- Guides two clamping jaws in and out across a chuck's faceplate, along one side of their path; a second way faces it.
- Datum: chuck axis and the faceplate's front face.
- Each jaw has a T-shaped nut. Its body reaches 49.9 mm to each side of the path's centre line and 40.1 mm up; its foot reaches 61 mm to each side, from 0.1 to 11.9 mm up. The nuts move between 7 and 367 mm from the axis, on both sides of it.
- On each nut lies a slider 200 mm wide, underside 40.1 mm up, which must pass over everything.
- Blocks stand across the path from 375 mm out, 55 mm to each side.
- Clamping tips the jaw: up to 9.5 kN lifts the nut's foot at each jaw, most when it stands far out. 500 A of welding current passes through.
- Needed: 60 a year.

The way has to hold the nut's foot down, carry the slider and conduct. I start from ground C45 flat bar, 50 x 40 mm, because its faces already serve as running faces. It stands 50 mm from the centre line, 0.1 from the nut's body, and its top is 0.1 below the slider. A rebate of 12 x 12 mm along the lower inner edge takes the foot and leaves a lip 28 mm thick over it.

Length is 740 mm: it covers the nuts at their outermost and ends 5 mm before the blocks.

The lift acts near the inner edge while the screws stand 80 mm out, so the way pries about its outer edge: 9.5 x 44 / 20 = 21 kN. I use four M10; near the way's end one of them takes most of this, within the 27 kN or so that it is tightened to. Their heads sit in counterbores 11 mm deep, 1 mm below the top, so the slider passes. The bar is sawn, then rebated and counterbored on the mill, and left bare for the current.

CAD program (OpenSCAD, mm):

```openscad
// Jaw way.

$fn = 96;

CLEAR_10 = 11;  // clearance hole, ISO 273
WAY = [50, 40];
WAY_L = 740;
WAY_IN = 50;
WAY_REBATE = 12;
WAY_BOLTS = [-340, -120, 120, 340];
WAY_BOLT_Y = 80;
WAY_SINK = 11;
WAY_SINK_R = 9;
eps = 0.01;

module counterbore_hole(r, sink_r, sink, depth) {
    translate([0, 0, -depth - eps])
        cylinder(r = r, h = depth + 2 * eps);
    translate([0, 0, -sink])
        cylinder(r = sink_r, h = sink + eps);
}

module way() {
    difference() {
        translate([-WAY_L / 2, WAY_IN, 0])
            cube([WAY_L, WAY[0], WAY[1]]);
        translate([-WAY_L / 2 - eps, WAY_IN - eps, -eps])
            cube([WAY_L + 2 * eps, WAY_REBATE + eps, WAY_REBATE + eps]);
        for (x = WAY_BOLTS)
            translate([x, WAY_BOLT_Y, WAY[1]])
                counterbore_hole(CLEAR_10 / 2, WAY_SINK_R, WAY_SINK, WAY[1]);
    }
}

way();
```
